- Design the point where a crane sling is shackled to the base of an industrial arm. The arm weighs 1,165 kg and has four such points.
- Load: two points may carry everything. Each then takes 5.7 kN vertically, or 6.6 kN along a sling that leans 30° to either side or away from the upright plate described below.
- Shackle: 19 mm pin, eyes 40 mm across, 27 mm between the jaws.
- Datum: the top of a 25 mm steel bracket, on its centreline, where it meets the back of an upright plate. That plate is 12 mm thick and 72 mm high.
- Bracket and plate are both of weldable steel.
- Keep clear of two screw heads, 30 mm across and 20 mm high, centred 90 mm from the upright plate and 21 mm to each side of the centreline.
- Wet, dusty shop; 16,000 a year.

A flat lug in the corner between bracket and upright plate can be welded along two edges, and it stiffens that plate as well. It is laser cut from 12 mm mild steel, the same thickness as the plate, and fits easily between the shackle's jaws.

The 30 mm hole lets the 19 mm pin pass and tilt. Its centre is 24 mm above the bracket, so the shackle's eyes clear the bracket by 4 mm with the pin in the middle of the hole, and by more under load. A 28 mm outer radius leaves 13 mm of steel over the hole.

The hardest pull is sideways: 3.3 kN at the top of the hole, 39 mm up, is 129 N m. The foot is 72 mm long, with a section modulus of 1,728 mm³, so it bends at 75 MPa. The vertical pull adds 7 MPa. The foot ends 18 mm short of the screw centres, which keeps the heads free for a key.

Tumbling takes the burrs off the hole, and paint follows the welding.

CAD program (FreeCAD, mm):

```python
"""Lifting eye, drawn flat: y is up from the bracket's top, the back of the upright plate is at x = 0, and the bracket's centreline is at z = 6."""

import math
import FreeCAD as App
import Part
from FreeCAD import Vector

EYE_T = 12
EYE_HOLE = 30

centre = Vector(-36, 24, 0)
radius = 28
toe = Vector(-72, 0, 0)


def on_round(angle):
    return centre + Vector(math.cos(angle), math.sin(angle), 0) * radius


# The round runs from the level top edge to the tangent that meets the toe
to_toe = toe - centre
start_angle = math.pi / 2
end_angle = math.atan2(to_toe.y, to_toe.x) + 2 * math.pi - math.acos(radius / to_toe.Length)
start = on_round(start_angle)
middle = on_round((start_angle + end_angle) / 2)
end = on_round(end_angle)

heel = Vector(0, 0, 0)
top = Vector(0, 52, 0)
outline = Part.Wire([
    Part.LineSegment(heel, top).toShape(),
    Part.LineSegment(top, start).toShape(),
    Part.Arc(start, middle, end).toShape(),
    Part.LineSegment(end, toe).toShape(),
    Part.LineSegment(toe, heel).toShape(),
])

part = Part.Face(outline).extrude(Vector(0, 0, EYE_T))
result = part.cut(Part.makeCylinder(EYE_HOLE / 2, EYE_T, centre))
Part.show(result)
```
